An idler gear of 144 mm outside diameter links a servo's pinion to a rack under the carriage's deck. Your piece holds the gear's pin from one side.

Datum: the deck's top face, directly under the gear's axis. The axis is 20 mm up and runs across the plate. The pin has a 12 mm spigot, 10 mm long, and a 24 mm shoulder that bears on your face; an M8 bolt with a 23 mm washer pulls it in from behind. The gear's middle plane is 30.5 mm from that face. The deck is 15 mm thick, with two M6 screws coming up from below, 40 mm to either side of the axis.

The teeth load the pin with 1.2 kN in steady work and 3 kN at the servo's peak, mostly along the deck. The pin must stay square, or the mesh runs on its edge. Outdoors; three a year.

A square pin needs a flat face and a true hole, so this is milled from 12 mm 6061-T6 tooling plate. The thickness takes the full 10 mm spigot and leaves 3 mm of metal on each side of an M6 thread in the lower edge.

The foot is 120 mm long and reaches 20 mm past each screw. The pin's hole is reamed to 12 mm, only 20 mm above the deck, so the load has little height to tip the plate. The plate rises to 92 mm, with one upper corner sloped off and a 16 mm hole near the other.

The screws' grip alone can't hold the foot at the servo's peak. At 1.2 kN, force and twist together put about 0.8 kN on each, against some 1.35 kN of friction from 9 kN of preload. At 3 kN each would have to hold 2 kN, half as much again as its friction, so on screws alone the foot could slip within its clearance holes and turn the pin out of square. Two 5 mm dowels, 50 mm to either side of the axis, therefore go up through the deck and 12 mm into the lower edge. Even with no help from friction, each dowel takes 1.9 kN, or about 30 MPa on the aluminium. Their holes are drilled and reamed through both parts together, with the deck still on the bench and the gear set square in mesh with the pinion. The deck's designer is asked to add the same two 5 mm holes, right through its 15 mm.

CAD program (CadQuery, mm):

```python
"""Gear bracket. x runs along the deck and y is up; the brief's datum, on the deck under the gear's axis, is at x = -100, y = 48. The pin's shoulder bears on the face at z = 12."""

from math import radians, tan
import cadquery as cq

PITCH = 1  # M6
DRILL_POINT = 118
LEAD_IN = 0.3

MODULE = 2
GEAR_V = -100
GEAR_TEETH = 70
CHEEK = 12
TOP_W = 33
TOP_T = 15
DECK_W = TOP_W + TOP_T
GEAR_W = GEAR_TEETH * MODULE / 2 - MODULE
GEAR_BRACKET_FEET = (-140, -60)
GEAR_BRACKET_DOWELS = (-150, -50)  # drilled and reamed together with the deck, once the gear meshes with the pinion


def drill(wall, core, deep):
    """A blind hole's tool, up from the origin along y: its wall, then the drill's full diameter and its point."""
    r = core / 2
    tip = deep + r / tan(radians(DRILL_POINT / 2))
    points = [(0, 0), *wall, (r, wall[-1][1]), (r, deep), (0, tip)]
    return cq.Workplane("XY").polyline(points).close().revolve(360, (0, 0), (0, 1))


result = (
    cq.Workplane("XY")
    .polyline([(-160, DECK_W), (-40, DECK_W), (-40, 140), (-98, 140), (-160, 85)])
    .close()
    .extrude(CHEEK)
)
for x, y, r in [(-40, 140, 15), (-98, 140, 30), (-160, 85, 25)]:
    result = result.edges("|Z").edges(cq.selectors.NearestToPointSelector((x, y, CHEEK / 2))).fillet(r)

# The gear pin's reamed hole, with its lead-in, and the plain hole
result = (
    result.faces(">Z").workplane(origin=(0, 0, 0))
    .pushPoints([(GEAR_V, GEAR_W)])
    .cskHole(12, 12 + 2 * LEAD_IN, 90)
    .faces(">Z").workplane(origin=(0, 0, 0))
    .pushPoints([(-68, 112)])
    .hole(16)
)

# Threads stand at their major diameter
tapped = drill([(3, 0), (3, 13)], 6 - PITCH, 13 + 3 * PITCH)
for v in GEAR_BRACKET_FEET:
    result = result.cut(tapped.translate((v, DECK_W, CHEEK / 2)))

reamed = drill([(2.5 + LEAD_IN, 0), (2.5, LEAD_IN), (2.5, 12)], 5 - 0.2, 12 + 0.5)
for v in GEAR_BRACKET_DOWELS:
    result = result.cut(reamed.translate((v, DECK_W, CHEEK / 2)))
```
